- One of two walls joining a slit valve's flange to its air cylinder; this one is needed 300 times a year.
- Datum: stem axis and the flange's rear face.
- Flange: M8 threads 74 mm out from the axis, 27.5 above and below.
- Hardened rail: 179 long, 53.9 wide, 42 to 56 mm out, rear corners R7. It bears on the flange. Its M4 screws come from inside, 78 and 160 mm back, 21.5 above and below.
- Roller pin: its ends, with circlips, reach 58 mm out and travel from 90 to 157.5 mm back. The roller beside them has a 23 mm hub that reaches 56 mm out.
- Cylinder: starts 180 mm back, with flats 47 mm out that end at a shoulder 223 mm back, and between them a 38 mm wide key that stands 73 mm out; its root at the shoulder has radius 6.5. M6 threads 190 and 214 mm back, 27 above and below. The rod must be able to centre it before bolting.
- Two 2 mm finger guards, about 33 mm above and below the axis, span to the opposite wall.
- Rail loads: 5.5 kN upward at 17 mm back, 3.8 kN downward at 90. Thickness of the valve: 70 mm at most. Air, 60 °C.

This wall holds the rail against bending: 3.8 kN over the 73 mm between the two loads is about 280 N m. An 18 x 70 mm section of 6061, with the rail's pocket taken out, sees some 26 MPa even if the rail gave no help. Aluminium is therefore enough, and I mill the plate and its foot from one piece, then nickel-plate it.

The foot is 16 mm thick and turns outward, so its two M8 screws stay within reach and clear of the moving parts.

The rail lies in a 9 mm deep pocket that is open toward the flange, so its end can bear there. A channel 2.5 mm deeper clears the roller pin's ends by 0.5 mm.

The far end is a fork, 38.2 mm wide, over the cylinder's 38 mm key. The 0.2 mm of play lets the rod centre the cylinder before four M6 screws clamp it. The fork's mouth is rounded to 7 mm to clear the key's root. Two grooves, 2.2 mm wide, take the guards without screws.

The part in build123d (millimetres):

```python
"""Side plate.

x = 0 is the rear face of the flange (here called the bonnet), and x points toward it.
y = 0 is the height of the stem axis. z = 0 is the plate's outer face, 65 mm out from that axis, and z points outward.
PIVOT_X, CAM_X and CYL_X count from the flange's front face, 22 mm ahead of x = 0.
"""

import math
from build123d import *

THICK = 70
LIFT, CLAMP = 56.5, 11  # straight travel, then cam travel
STROKE = LIFT + CLAMP
FORK_PLAY = 0.2
EDGE = 0.5
SIDES = (-1, 1)
CLEAR = {3: 3.4, 4: 4.5, 5: 5.5, 6: 6.6, 8: 9}
CBORE = {4: 8, 5: 10, 6: 11, 8: 14}
BONNET_T = 22
BODY_W, PLATE_T, FOOT_T, FOOT_OUT = 130, 18, 16, 17
PLATE_L = 223
KEY_W, KEY_R, FORK_R = 38, 6.5, 4.5  # each plate is forked over a key on the cylinder block
FOOT_HOLES = (148, 55)
RAIL_L = 179
RAIL_W = 54
RAIL_R = 7
RAIL_SUNK = 9
RAIL_END = 5
RAIL_HOLES = [(x, s * 21.5) for x in (-78, -160) for s in SIDES]
LAP_HOLES = [(x, s * 27) for x in (-190, -214) for s in SIDES]
LAP_SINK = 6.5
SHOE_L = 24
CHANNEL_W, CHANNEL_H = 26, 2.5  # clears the ends of the roller pin
PIVOT_X = -BONNET_T - RAIL_END - SHOE_L / 2
GUARD_Z = 32.9
GUARD_GROOVE_W = 2.2
GUARD_GROOVE_H = 3
LEVER = 73  # pivot to cam roller
CAM_X = PIVOT_X - LEVER
CYL_X = -310
CYL_L = 108
LAP_Z = -BONNET_T - PLATE_L - CYL_X
UP = (Align.CENTER, Align.CENTER, Align.MIN)
DOWN = (Align.CENTER, Align.CENTER, Align.MAX)


def drilled(d, depth):
    Cylinder(d / 2, depth, align=DOWN, mode=Mode.SUBTRACT)


def counterbored(m, sink):
    CounterBoreHole(CLEAR[m] / 2, CBORE[m] / 2, sink)


def flank(x, y, z):
    """A place on the +x or -x side of a piece, looking outward."""
    return Location((x, y, z), (0, math.copysign(90, x), 0))


def rail_pocket():
    """Open toward the bonnet, on which the rail's end bears."""
    with BuildSketch() as pocket:
        with Locations((RAIL_R - RAIL_L / 2, 0)):
            RectangleRounded(RAIL_L + 2 * RAIL_R + 0.4, RAIL_W, RAIL_R)
    return pocket.sketch


def plate_fork():
    with BuildSketch() as fork, Locations((-PLATE_L, 0)):
        RectangleRounded(2 * (CYL_L - LAP_Z + FORK_R), KEY_W + FORK_PLAY, FORK_R)
    return fork.sketch


def plate_outline():
    with BuildSketch() as outline:
        Rectangle(PLATE_L, THICK, align=(Align.MAX, Align.CENTER))
        add(plate_fork(), mode=Mode.SUBTRACT)
        fillet(outline.vertices().group_by(Axis.X)[0].sort_by(Axis.Y)[1:3], KEY_R + EDGE)
    return outline.sketch


def pin_channel():
    with BuildSketch() as channel, Locations((CAM_X - STROKE / 2 + BONNET_T, 0)):
        SlotCenterToCenter(STROKE, CHANNEL_W)
    return channel.sketch


with BuildPart() as plate:
    extrude(plate_outline(), -PLATE_T)
    with Locations((-FOOT_T / 2, 0)):
        Box(FOOT_T, THICK, FOOT_OUT, align=UP)
    with BuildSketch(Plane.XY.offset(-PLATE_T)):
        add(rail_pocket())
    extrude(amount=RAIL_SUNK, mode=Mode.SUBTRACT)
    extrude(Pos(Z=-PLATE_T) * pin_channel(), RAIL_SUNK + CHANNEL_H, mode=Mode.SUBTRACT)
    with Locations([(-PLATE_L / 2, s * GUARD_Z, -PLATE_T) for s in SIDES]):
        Box(PLATE_L, GUARD_GROOVE_W, GUARD_GROOVE_H, align=UP, mode=Mode.SUBTRACT)
    with Locations(RAIL_HOLES):
        Hole(4 / 2)
    with Locations(LAP_HOLES):
        counterbored(6, LAP_SINK)
    with Locations([flank(0, s * FOOT_HOLES[1] / 2, (FOOT_HOLES[0] - BODY_W) / 2) for s in SIDES]):
        drilled(CLEAR[8], FOOT_T)

result = plate.part
```
